A small motor drives a milling table's feed through a worm gear in an oil bath. This part is the worm, carried by the motor's shaft alone. Distances are from the motor's mounting face, into the gearbox.
- Motor shaft: 11 mm thick, 23 mm long, with a 4 mm key; 1,350 rpm in both directions.
- Bronze wheel: 40 teeth, module 1.5, right-hand, 16 mm wide. Its axis is 50 mm from the face and 40 mm from the shaft's axis. Ratio 40:1.
- A lip seal 24 x 35 x 7, from 3.5 to 10.5 mm, runs on the part and keeps oil from the motor.
- The wheel slips at 8 N m, so the thrust along the shaft is at most 8 N m / 30 mm = 267 N, either way.
- It is secured from inside the open gearbox, with a hexagon key.
- 300 a year.

The ratio asks for a single thread, and the centre distance leaves a pitch diameter of 2 x 40 - 60 = 20 mm. The thread slides on bronze at π x 0.020 x 1,350 / 60 = 1.4 m/s, so the worm is turned from 42CrMo4 and ground; a smooth flank spares the wheel.

The thread is 28 mm long. The wheel's tips cross its outside over 27 mm, so every tooth in reach finds thread.

Behind it, a 15 mm neck lets the cutter run out. Thrust and tooth pressure bend it with 267 N x 10 mm + 97 N x 23 mm = 4.9 N m, only 15 MPa.

The hub is 24 mm thick to suit the seal, and ends 4 mm short of the motor's face. With only a 0.4 mm broken edge, its end could cut the seal's lip or fold it back as the two go together, so it has a cone at 25° to the axis, 2.7 mm long, down to 21.5 mm. The cone ends 6.7 mm from the face; the lip runs further in, about 8.5 mm from the face. The shaft goes to the floor of its bore, which takes thrust toward the motor. An M6 set screw opposite the key takes the other direction and stops play in the keyway, which is cut 0.12 mm wide of the key. It sits 17 mm from the face, on the oil side of the seal, within reach of a hexagon key. Its hole opens into the bore, so it goes in with thread sealant; without it, oil would creep past the thread and along the keyway to the motor.

The keyway is slotted in a blind bore. Square to the floor, it would leave the tool no room to run out, so the bore has a relief at its floor, 2.5 mm wide and 15.5 mm across. That clears the keyway's corners, which lie 15.2 mm across, leaves 4.25 mm of wall and stops 0.5 mm short of the set screw's hole.

CAD program (build123d, mm):

```python
"""Feed worm. It goes onto the motor's shaft to the floor of its bore; a lip seal on its hub keeps the oil from the motor.

z = 0 is level with the wheel's axis; the motor's mounting face is at z = 50.
"""

import math
from build123d import *

RUN = 0.04  # comes off a shaft that turns or slides in its bore
WORM_KEY_PLAY = 0.12
PRESSURE_ANGLE = 20
KEYS = {4: (4, 2.5, 1.8), 5: (5, 3, 2.3), 6: (6, 3.5, 2.8), 8: (7, 4, 3.3)}  # DIN 6885 width: height, depth in shaft, in hub
EDGE = 0.4  # broken edges of turned pieces
FEED_X = (-116, 45)
FEED_MOTOR_Y = -50
FEED_MOTOR = (140, 9, 115, 95, 3, 11, 23, 4)  # IEC 63 B5: flange, thickness, hole circle, spigot, its height, shaft, its length, key
FEED_WORM_MODULE = 1.5
WORM_D = 20
WORM_WHEEL_TEETH = 40
FEED_WHEEL_AT = (-5, FEED_MOTOR_Y - (WORM_D + FEED_WORM_MODULE * WORM_WHEEL_TEETH) / 2)
FEED_SEALS = ((24, 35), (17, 30))
WORM_LEAD = (25, 21.5)  # cone that leads the hub into its seal's lip: angle to the axis, diameter at the end
WORM_RELIEF = (15.5, 2.5)  # at the bore's floor, where the keyway's slotting tool runs out: diameter, width
ADD = Mode.ADD
CUT = Mode.SUBTRACT
UP = (0, 0, 1)
FRONT = (-1, 0, 0)


def frame(origin, z=UP, x=None):
    return Location(Plane(origin, x_dir=x, z_dir=z))


FEED_WORM_SCREW = frame((-FEED_MOTOR[5] / 2 - 6, 0, -17), FRONT)


def block(x, y, z, mode=ADD):
    """A box between limits; one number is a half width."""
    spans = [(-s, s) if isinstance(s, (int, float)) else s for s in (x, y, z)]
    with Locations(tuple(sum(s) / 2 for s in spans)):
        Box(*(abs(b - a) for a, b in spans), mode=mode)


def disc(diameter, start, end, places=((0, 0),), mode=ADD):
    with Locations(*places), Locations((0, 0, (start + end) / 2)):
        Cylinder(diameter / 2, abs(end - start), mode=mode)


def bore(diameter, start, end, places=((0, 0),)):
    disc(diameter, start, end, places, CUT)


def sketch(outline, radius=0):
    """A face from its corners; a third number on a corner is its own radius."""
    with BuildSketch() as section:
        Polygon(*(p[:2] for p in outline), align=None)
        for u, v, r in ((*p, radius)[:3] for p in outline):
            if r:
                fillet(section.vertices().sort_by_distance((u, v, 0))[0], r)
    return section.sketch


def turned(profile, mode=ADD):
    """Revolves (radius, z) corners about z; a third number rounds the corner."""
    add(revolve(Plane.XZ * sketch(profile), Axis.Z, mode=Mode.PRIVATE), mode=mode)


def stepped(start, *steps, mode=ADD, ends=(EDGE, EDGE)):
    """A shaft with chamfered ends, or a bore, from (diameter, where it ends) steps."""
    profile, z = [], start
    for diameter, end in steps:
        profile += [(diameter / 2, z), (diameter / 2, end)]
        z = end
    if mode == ADD:
        (first, _), (last, _), (near, far) = profile[0], profile[-1], ends
        profile = [(first - near, start), (first, start + near), *profile[1:-1], (last, z - far), (last - far, z)]
    turned([(0, start), *profile, (0, z)], mode)


def keyed_bore(diameter, width, start, end, play=RUN):
    bore(diameter, start, end)
    block((0, diameter / 2 + KEYS[width][2]), (width + play) / 2, (start, end), CUT)


def worm_thread(module, turns, diameter=WORM_D):
    """A right-hand groove that faces +x at z = 0."""
    lead, slope = math.pi * module, math.tan(math.radians(PRESSURE_ANGLE))
    half = lambda rise: lead / 4 + rise * slope
    low, high = -1.25 * module, 1.2 * module
    with BuildSketch(Plane.XZ) as groove:
        Polygon(*((diameter / 2 + rise, side * half(rise)) for rise, side in ((low, -1), (high, -1), (high, 1), (low, 1))), align=None)
    one_turn = sweep(groove.sketch, Edge.make_helix(lead, lead, diameter / 2), is_frenet=True, mode=Mode.PRIVATE)
    for k in range(-turns // 2, turns // 2):
        add(Pos(0, 0, k * lead) * one_turn, mode=CUT)


face = FEED_X[1] - FEED_WHEEL_AT[0]
floor = face - FEED_MOTOR[6]
tip, reach = WORM_LEAD[1] / 2, 3 / math.tan(math.radians(WORM_LEAD[0]))
with BuildPart() as worm:
    stepped(-14, (WORM_D + 2 * FEED_WORM_MODULE, 14), (15, 23), (FEED_SEALS[0][0], face - 4))
    turned([(tip, face - 4), (tip + 3, face - 4), (tip + 3, face - 4 - reach)], CUT)  # the seal's lip slides on over this cone
    worm_thread(FEED_WORM_MODULE, 8)
    keyed_bore(FEED_MOTOR[5], FEED_MOTOR[7], floor, face, WORM_KEY_PLAY)
    bore(WORM_RELIEF[0], floor, floor + WORM_RELIEF[1])
    bore(6, -7, 1, [Pos(0, 0, face) * FEED_WORM_SCREW])

result = worm.part
```
